If a crane carriage is pushed upward, this part must catch it by the beam that carries its rail.

Distances are from the rail's middle and heights from the wheel's axle:
- It is welded to a vertical pad, 140 mm wide and 190 mm high, centred on the axle's height, with its face at 100 mm. Two M20 bolt heads sit on the pad, 80 mm apart and 50 mm up.
- The beam's flange lies between -165 and -180 mm. Its edge is at 150 mm on some beams and 130 mm on others.
- Joint plates in the wider beams reach out to 100 mm, down to -265 mm; below that they are wider.
- Jacks lift the carriage 7 mm in service, without contact.
- It shifts 5 mm sideways on one rail and up to 13 mm on the other.
- Load: 80 kN. Thirty-two a year.

The flange has to be gripped from below while the carriage rolls freely, so the part is a flat hook. It is laser cut from 25 mm S355, which fits between the bolt heads.

- **Toe:** its top lies at -192 mm, 12 mm under the flange, so the 7 mm jack lift stays free. It begins at 110 mm and passes the joint plates by 10 mm, which is less than the looser rail's full shift, so a packer sets it further out there. Its underside at -252 mm stays above their wide part.
- **Leg:** it stands at 160 mm, 10 mm outside the wider flange, and is 70 mm wide. On that flange's looser rail the same packer keeps it clear.
- **Packer:** on the wider beams' looser rail, a full 13 mm shift would drive the toe of a hook without a packer 3 mm into the joint plates, and its leg 3 mm into the flange. The pad's designer is asked for a 10 mm packer between pad and carriage there, 140 x 190 mm with the pad's two bolt holes, and for bolts 10 mm longer. Toe and leg then start at 120 and 170 mm and stay 120 - 13 - 100 = 7 mm and 170 - 13 - 150 = 7 mm clear. No hook may be fitted there without it. The narrow flange gets no packer, as a full shift leaves only 7 mm of toe under it; for the same reason the toe itself isn't cut shorter.
- **Strength:** the thin flange bends up more than the deep toe bends down, so the load settles at the toe's tip, 85 mm from the leg's middle: 80,000 x 85 / 20,417 + 80,000 / 1,750 = 379 MPa. That is past the 345 MPa yield of 25 mm S355, so the leg's inner edge gives. The whole section gives only at about 25 x 70² / 4 x 345 = 10.6 kN m, against 6.8 kN m here, so the hook holds, but a hook that has caught this load must be replaced.
- **Inner corner:** a 25 mm radius eases the turn from root to leg.

CAD program (build123d, mm):

```python
"""Uplift bracket. Hooks under the flange that carries the rail, and holds 80 kN."""

from build123d import *

Z = Vector(0, 0, 1)
FLANGE_T = 15
RAIL = (50, 40)
WHEEL_D = 250
CARRIAGE_GAP = 120
SIDE_T = 20
CARRIAGE_HALF = CARRIAGE_GAP / 2 + SIDE_T
UPLIFT_PAD = (140, 190)
UPLIFT_T = 25
UPLIFT_TOE, UPLIFT_LEG, UPLIFT_TOE_H, UPLIFT_GAP = 110, (160, 230), 60, 12  # from the rail's middle, and 10 further out where a packer lies behind the pad; the gap is under the flange, as the jacks lift 7


def outline(points):
    """A polygon through (x, y) or (x, y, corner radius), anticlockwise."""
    with BuildSketch() as sketch:
        Polygon(*[p[:2] for p in points], align=None)
        for x, y, radius in (p for p in points if len(p) > 2 and p[2]):
            fillet(sketch.vertices().sort_by_distance((x, y, 0))[0], radius)
    return sketch.sketch


def plate(shape, thickness, holes=(), windows=()):
    """A profiled plate about its middle plane. shape and windows: corner lists or sketches; holes: (diameter, centres)."""
    rim, *openings = (outline(s) if isinstance(s, list) else s for s in (shape, *windows))
    with BuildPart() as part:
        with BuildSketch(Plane.XY.offset(-thickness / 2)):
            add(rim)
            for opening in openings:
                add(opening, mode=Mode.SUBTRACT)
            for diameter, centres in holes:
                with Locations(*centres):
                    Circle(diameter / 2, mode=Mode.SUBTRACT)
        extrude(amount=thickness, dir=Z)
    return part.part


root, high, (inner, outer) = CARRIAGE_HALF + SIDE_T, UPLIFT_PAD[1] / 2 - 10, UPLIFT_LEG
toe = -WHEEL_D / 2 - RAIL[1] - FLANGE_T - UPLIFT_GAP
heel = toe - UPLIFT_TOE_H

result = plate([(root, high), (root, -high), (inner, -high, 25), (inner, toe, 8), (UPLIFT_TOE, toe, 3), (UPLIFT_TOE, heel, 20), (outer, heel, 40), (outer, -30, 40), (root + 30, high)], UPLIFT_T)
```
